On the front of a network module for rack power equipment, a micro-USB socket sits in a window much bigger than itself. Please design the part that closes the gap round it.

Datum: the window's centre on the front of the socket's circuit board; x right, y up, z toward the user.

- Steel faceplate: z 4.8 to 6.0. Its window is 10.8 mm in x and 15.4 mm in y, with 2 mm corners.
- Socket: centred at (0.2, 0.7). Its lip is 3.0 x 8.0 mm, long side in y, and ends at z 5.5.
- Two posts, 6 mm across, stand behind the faceplate at (-9.1, -3.2) and (8.8, -6.5).

The board is screwed to the faceplate from behind, by hand. Staff plug in a console lead now and then, and nothing may hold the plug off the socket. Room air reaches 45 °C; plastics must be flame class V-0. We need 4,000 a year.

The board and faceplate already close on a fixed 4.8 mm gap, so the bezel is simply trapped between them and needs no screw or glue. Its foot is 4.8 mm high and 11.2 x 17 mm. The right-hand post limits the width, leaving 0.2 mm there, so the bezel is held mostly at its ends, where the shoulder reaches about 0.8 mm behind the steel.

A ledge 0.3 mm high enters the window with 0.2 mm of play a side and centres the part. On it a raised frame surrounds the socket and ends level with its lip at 5.5 mm, so it can't hold a plug off. The 5 x 9.4 mm mouth leaves 0.7 mm or more round the lip.

The foot is hollow, which makes room for the socket and keeps the walls near 1.2 mm; only the roof under the frame is thicker, at 1.6 mm. It is injection moulded in PC-ABS V0, which meets the flame class. The visible face lies in the cavity and the gate is on the foot, hidden behind the faceplate.

The part in CadQuery (millimetres):

```python
"""Console bezel. The window's centre lies at x 16.7, y 31; z starts on the front of the socket's board."""

import cadquery as cq

SHEET = 1.2
DRAFT, COVE = 0.5, 0.4  # degrees; radius of inside corners
FACE_GAP = 6  # from the faceplate's front to the socket's board
CONSOLE_AT = (16.9, 31.7)
CONSOLE_WINDOW, CONSOLE_WINDOW_AT, CONSOLE_CORNER = (10.8, 15.4), (16.7, 31), 2
BEZEL_PAD, BEZEL_MOUTH, CONSOLE_HIGH = (9.2, 12.2), (5, 9.4), FACE_GAP - 0.5
BEZEL, BEZEL_WALL, BEZEL_SPIGOT = (11.2, 17), 1.2, 0.3


def pad(size, at, radius):
    """A rectangle with round corners."""
    return cq.Sketch().push([at]).rect(*size).reset().vertices().fillet(radius)


def foot_edges(size, at, z):
    """Selects the edges at height z round the foot of a pad of this size."""
    x, y = size[0] / 2 + 0.1, size[1] / 2 + 0.1
    return cq.selectors.BoxSelector(
        (at[0] - x, at[1] - y, z - 0.01),
        (at[0] + x, at[1] + y, z + 0.01),
        boundingbox=True,
    )


def grown(size, by):
    return size[0] + by, size[1] + by


shoulder = FACE_GAP - SHEET
ledge, ceiling = shoulder + BEZEL_SPIGOT, shoulder + BEZEL_SPIGOT - BEZEL_WALL
spigot = grown(CONSOLE_WINDOW, -COVE)

# a hollow foot, trapped between the socket's board and the faceplate
bezel = (
    cq.Workplane("XY")
    .placeSketch(pad(BEZEL, CONSOLE_WINDOW_AT, 1.5 * BEZEL_WALL))
    .extrude(shoulder, taper=DRAFT)
)
hollow = (
    cq.Workplane("XY")
    .placeSketch(pad(grown(BEZEL, -2 * BEZEL_WALL), CONSOLE_WINDOW_AT, 2 * COVE))
    .extrude(ceiling, taper=DRAFT)
    .faces(">Z")
    .edges()
    .fillet(COVE)
)

# the ledge in the faceplate's window, and the frame round the socket
bezel = (
    bezel.union(
        cq.Workplane("XY")
        .workplane(offset=shoulder)
        .placeSketch(pad(spigot, CONSOLE_WINDOW_AT, CONSOLE_CORNER))
        .extrude(ledge - shoulder)
    )
    .edges(foot_edges(spigot, CONSOLE_WINDOW_AT, shoulder))
    .fillet(0.9 * BEZEL_SPIGOT)
)
bezel = (
    bezel.union(
        cq.Workplane("XY")
        .workplane(offset=ledge)
        .placeSketch(pad(BEZEL_PAD, CONSOLE_AT, 1.2))
        .extrude(CONSOLE_HIGH - ledge)
    )
    .edges(foot_edges(BEZEL_PAD, CONSOLE_AT, ledge))
    .fillet(COVE / 2)
)
mouth = (
    cq.Workplane("XY")
    .workplane(offset=ceiling - 1)
    .placeSketch(pad(BEZEL_MOUTH, CONSOLE_AT, 0.6))
    .extrude(CONSOLE_HIGH - ceiling + 2)
)

result = bezel.cut(hollow).cut(mouth)
```
